Fitters want to see at a glance whether a robot's tool flange stands near its zero, when the flange's dowel hole is uppermost. The part sits on the wrist body, which doesn't turn with the flange, and marks that spot. With lengths taken along the flange's axis from the wrist's bend axis, and heights from the flange's axis, the body offers a flat aluminium pad at height 44 mm, from 49 to 61 mm along and 18 mm wide. In front of it the body's round nose has a radius of 43 mm up to 74 mm along, 38 mm up to 81 mm and 27 mm up to 88 mm. The flange, 31.5 mm in radius, begins at 91 mm and must turn freely. Expect coolant splash and an occasional knock. The volume is 400 a year.

A bent strip does this job. I laser-cut it from 2 mm S235, fold it once and paint it; if it gets knocked, it can be bent back.

The foot lies on the pad and runs forward 1 mm above the nose. At 85 to 87 mm along, the leg turns down toward the axis. There it has 4 mm of air to the back of the flange, and its tip, at 30 mm height, stays 3 mm off the nose. The tip ends just behind the flange's rim, so the eye can carry the line across to the dowel hole.

The strip is 16 mm wide, which leaves room for two M3 screws side by side, 8 mm apart, so it can't swivel. Cutting 7 mm off each corner of the leg leaves a point 2 mm wide. The fold has an inside radius of 2 mm, equal to the thickness, which mild steel takes without cracking.

CAD program (FreeCAD, mm):

```python
"""Twist pointer, drawn upside down: z runs from the foot's upper face, at height 46, down toward the flange's axis; x runs forward from the screws, 55 mm along from the bend axis."""

import math
import FreeCAD as App
import Part
from FreeCAD import Vector

CLEAR = {3: 3.4, 4: 4.5, 5: 5.5, 6: 6.6, 8: 9, 10: 11, 12: 13.5, 14: 15.5, 16: 18}
TWIST_POINTER_SCREWS = [(0, 4), (0, -4)]
POINTER_T, POINTER_W, POINTER_BACK, POINTER_L, POINTER_LEG, POINTER_TIP = 2, 16, 5, 32, 16, 7


def wall(edges, y0, y1):
    """An outline in x and z, extruded from y0 to y1."""
    face = Part.Face(Part.Wire(edges))
    face.translate(Vector(0, y0, 0))
    return face.extrude(Vector(0, y1 - y0, 0))


t, x = POINTER_T, POINTER_L

# Both rounds of the bend share one centre
bend = Vector(x - 2 * t, 0, 2 * t)
diagonal = Vector(math.sqrt(0.5), 0, -math.sqrt(0.5))
outer_start, outer_end = Vector(x - 2 * t, 0, 0), Vector(x, 0, 2 * t)
inner_start, inner_end = Vector(x - t, 0, 2 * t), Vector(x - 2 * t, 0, t)
back_low, back_high = Vector(-POINTER_BACK, 0, 0), Vector(-POINTER_BACK, 0, t)
tip_front, tip_rear = Vector(x, 0, POINTER_LEG), Vector(x - t, 0, POINTER_LEG)

pointer = wall([
    Part.LineSegment(back_low, outer_start).toShape(),
    Part.Arc(outer_start, bend + diagonal * (2 * t), outer_end).toShape(),
    Part.LineSegment(outer_end, tip_front).toShape(),
    Part.LineSegment(tip_front, tip_rear).toShape(),
    Part.LineSegment(tip_rear, inner_start).toShape(),
    Part.Arc(inner_start, bend + diagonal * t, inner_end).toShape(),
    Part.LineSegment(inner_end, back_high).toShape(),
    Part.LineSegment(back_high, back_low).toShape(),
], -POINTER_W / 2, POINTER_W / 2)

tip_edges = [e for e in pointer.Edges
             if abs(e.CenterOfMass.z - POINTER_LEG) < 0.01
             and abs(abs(e.CenterOfMass.y) - POINTER_W / 2) < 0.01]
pointer = pointer.makeChamfer(POINTER_TIP, tip_edges)

for sx, sy in TWIST_POINTER_SCREWS:
    pointer = pointer.cut(Part.makeCylinder(CLEAR[3] / 2, t + 2, Vector(sx, sy, -1)))

result = pointer
Part.show(result)
```
